- The ground runner of a drone's landing gear, one on each side.
- Datum: middle of the runner; y along it, z toward the legs, mm.
- Legs: 11 mm tubes that enter square from above at y=-75 and y=100, and end 5.5 below the axis.
- Inside, at each leg, sits a plug 17.8 across and 56 long, which holds the leg. Its narrower waist, 20 either side of the leg, must be filled with glue after assembly.
- A 3 mm pin crosses leg and plug sideways on the axis. It should grip the plug only.
- End caps: bore 20.1, 24 deep, their floors 532 apart.
- Touchdown: 14.2 kg at 1.5 m/s, 16 J and the weight's work over four legs, also on ground that grips.
- 800 a year; grass, mud, rain.

On gripping ground the legs try to roll and bend the runner, so it needs a springy alloy: 7075-T6, which yields at 503 MPa. Tube of 20 × 1 mm fits the caps and leaves 0.1 mm of glue round the plugs. I estimate 400 MPa at most in a 1.6 m/s touchdown, to be confirmed by drops.

The leg's hole, 11.1 mm, is the weak spot. It goes through the upper wall only, so the lower wall stays whole under the foot, and the plug bridges the gap.

The pin's holes are 3.5 mm, so it passes freely and grips the plug alone. A 2 mm port in each side opens on the plug's waist, one 12 mm from the leg's axis and the other 17 mm from it, beyond the leg. Glue goes in at the nearer one and shows at the other. Two ports on the same side of the leg wouldn't prove the waist full: they would be 28 mm apart round the plug, while the waist's far end is 32 to 42 mm from the first. Across the leg the glue travels 40 mm before it shows. The waist's last corner is 2 mm farther on, so glue is pressed in until it comes out without bubbles. The pin's holes open on the waist too, with 0.25 mm round the pin, so they must be taped over before the glue goes in, or it leaves by them first.

The part is sawn to 532 mm, drilled in one jig so that the holes line up, and anodised.

CAD program (build123d, mm):

```python
"""Skid."""

from build123d import *

GLUE = 0.1
HOOP_D = 11
HOOP_YS = (-75, 100)
SKID_D, SKID_WALL, SKID_L = 20, 1, 532
PIN_CLEAR = 3.5
GLUE_PORT = (2, 12, -17)  # diameter, and from the leg to where glue goes in and where it shows
UP = (Align.CENTER, Align.CENTER, Align.MIN)

with BuildPart() as skid:
    with BuildSketch(Plane.XZ):
        Circle(SKID_D / 2)
        Circle(SKID_D / 2 - SKID_WALL, mode=Mode.SUBTRACT)
    extrude(amount=SKID_L / 2, both=True)
    with Locations(*[(0, y) for y in HOOP_YS]):
        Cylinder((HOOP_D + GLUE) / 2, SKID_D, align=UP, mode=Mode.SUBTRACT)
        Cylinder(PIN_CLEAR / 2, 2 * SKID_D, rotation=(0, 90, 0), mode=Mode.SUBTRACT)
        with Locations(Location((0, GLUE_PORT[1], 0), (0, 90, 0)), Location((0, GLUE_PORT[2], 0), (0, -90, 0))):  # one in each side
            Cylinder(GLUE_PORT[0] / 2, SKID_D, align=UP, mode=Mode.SUBTRACT)

result = skid.part
```
